Two upright touch wires are wanted across each side window of a rat's cab, joined to each other and to two level bars. Datum: the cab's axis, x forward, z up.

- Window: x = 31 to 81, z = −46 to 45, in a thin plastic wall.
- Level bars: 2 mm copper at z = −8 and 29, their outer sides flush with the wall's outer face. The uprights are soldered to them from outside.
- Gaps between uprights, and to the window's edges, at most 20 mm.
- The rat may pull inward with 5.9 N; the part must not be drawn through the window.
- No wire end within the animal's reach.
- A lead is soldered to one upright near its foot.
- The same part serves left and right: 20 a year.

Both uprights are made as one flat ring of 2 mm hard-drawn copper wire, which joins them without a separate link and is the same for either side.

The uprights stand at x = 48 and 65, so the three gaps are 15 to 16 mm wide, seen square to the window. The ring runs from z = −50 to 49, past the window by 4 mm at the top and the bottom. It therefore can't pass through: an inward pull presses it against the two level bars, and then against the wall, which curves about 2 mm away from it at the top.

Its ends lap for 11 mm along the bottom, one under the other, and are soldered on the bench. The lap lies below the sill, outside the wall, but not out of reach: a paw or the tip of the snout passes through the 15 mm gap between the uprights, and the wire ends are only 3 to 7 mm below the sill. Cut square and left bare, they would miss the brief. Both ends are therefore filed to a 0.9 mm round before bending, and covered wholly with lead-free solder when the lap is soldered, so that no bare end is left. On the wall's side the solder is filed flush with the wire. Since the ends lap within the ring's own plane, it still lies flat against the bars at all four crossings. The corners are bent to a 3 mm radius.

CAD program (build123d, mm):

```python
"""Grid uprights. z is measured from the cab's axis, as in the brief; x = 0 is midway between the uprights (the brief's x = 56.5),
and y = 0 is the ring's middle plane, 1 mm outside the wall's outer face."""

from build123d import *

WIRE_D = 2
WIRE_BEND = 3
END_ROUND = 0.9
UPRIGHT_X, UPRIGHT_Z, LAP_GAP = (48, 65), (-50, 49), 0.05


def upright_path():
    """Both uprights of a side as one flat ring, which lies on the outside of the wall; its ends lap along the bottom."""
    half, (low, high) = (UPRIGHT_X[1] - UPRIGHT_X[0]) / 2, UPRIGHT_Z
    under, tip = low - WIRE_D - LAP_GAP, half - WIRE_BEND
    return [(-tip, 0, low), (half, 0, low), (half, 0, high), (-half, 0, high), (-half, 0, under), (tip, 0, under)]


corners = upright_path()
diameter = WIRE_D
radius = WIRE_BEND

with BuildPart() as wire:
    with BuildLine() as path:
        FilletPolyline(*corners, radius=radius)
    with BuildSketch(Plane(corners[0], z_dir=Vector(corners[1]) - Vector(corners[0]))):
        Circle(diameter / 2)
    sweep(path=path.line, transition=Transition.ROUND)
    # Both ends are filed round, and the lap's solder then covers them: the rat can reach them
    fillet([edge for face in wire.faces().filter_by(GeomType.PLANE) for edge in face.edges()], END_ROUND)

result = wire.part
```
